A folding drone arm lies open in a springy clip between two plates. This part shuts the clip on the arm and keeps the arm from swinging out. Heights are from the lower plate's top.

1. An M5 thread, 8 mm long and open at the bottom, with free room below, starts at 0 and runs down.
2. The clip's lower jaw, 0 to 2.45 mm, has a 5.2 mm hole.
3. The upper jaw and upper plate end at 32 mm, with holes of 8.2 and 8.4 mm.
4. The arm is 25 mm across. Its axis lies 16.55 mm to the side of the holes, at height 15 mm.
5. Finger torque, about 0.7 N m, must grip the arm. The jaws may close by no more than about 1 mm, at 800 N.
6. It must come out by hand, without tools, and not shake loose in flight.
7. Outdoors; 800 a year.

One turned piece can clamp, block and limit the jaws. Its 8 mm shank passes 0.05 mm from the arm and so bars the way out. A 10 mm collar bears on the upper plate.

The shank ends in a shoulder at height 3.5 mm. That is 1.05 mm above the open lower jaw, so the shoulder seats before the jaws are overstrained. Below it is a 3.9 mm relief and the M5 thread. At 800 N the relief sees 800 / 11.9 = 67 MPa, which 7075-T6 carries at little weight.

The head is 24 mm across and 6 mm high, knurled for fingers. Under it a groove holds a 9 x 2 mm O-ring, squeezed to 1.6 mm against the plate, whose friction resists loosening. Thread, groove and knurl are all made in one chucking, then the screw is tumbled and anodised.

The part in CadQuery (millimetres):

```python
"""Lock screw. A knurled screw that draws plates and clip shut on the arm, and bars the clip's mouth. An O-ring, captive in the collar's groove, keeps it from shaking loose."""

import cadquery as cq

M5 = 5
PLATE = 2
HUB_GAP = 30
LOCK_STANDOFF = (7.1, 8)
LOCK_D = 8
LOCK_HEAD = (24, 6)
LOCK_RELIEF = (3.9, 1.5)
LOCK_CHAMFER = 0.5
LOCK_SHOULDER = 3.5  # over the lower plate: finger-tight, the jaws grip with about 430 N; it seats at 800 N, when they have closed by 1 mm
LOCK_RING, LOCK_COLLAR, LOCK_GROOVE, SQUEEZE = (9, 2), 10, (9.2, 1.1), 0.2  # O-rings are squeezed by a fifth of their cord
LOCK_GRIP = HUB_GAP + PLATE
LOCK_L = LOCK_GRIP + LOCK_RING[1] * (1 - SQUEEZE)


def lock_outline():
    """Radius and height round the lock screw, from its tip to the top of its head; z = 0 on the lower plate."""
    tip, (neck, relief), (head, high), (root, groove), c = -LOCK_STANDOFF[1], LOCK_RELIEF, LOCK_HEAD, LOCK_GROOVE, LOCK_CHAMFER
    return [(M5 / 2 - c, tip), (M5 / 2, tip + c), (M5 / 2, LOCK_SHOULDER - relief), (neck / 2, LOCK_SHOULDER - relief), (neck / 2, LOCK_SHOULDER),
            (LOCK_D / 2 - c, LOCK_SHOULDER), (LOCK_D / 2, LOCK_SHOULDER + c), (LOCK_D / 2, LOCK_GRIP), (LOCK_COLLAR / 2, LOCK_GRIP), (LOCK_COLLAR / 2, LOCK_L - groove),
            (root / 2, LOCK_L - groove), (root / 2, LOCK_L), (head / 2 - c, LOCK_L), (head / 2, LOCK_L + c), (head / 2, LOCK_L + high)]


lock = (
    cq.Workplane("XZ")
    .polyline([(0, -LOCK_STANDOFF[1]), *lock_outline(), (0, LOCK_L + LOCK_HEAD[1])])
    .close()
    .revolve(360, (0, 0, 0), (0, 1, 0))
)

result = lock
```
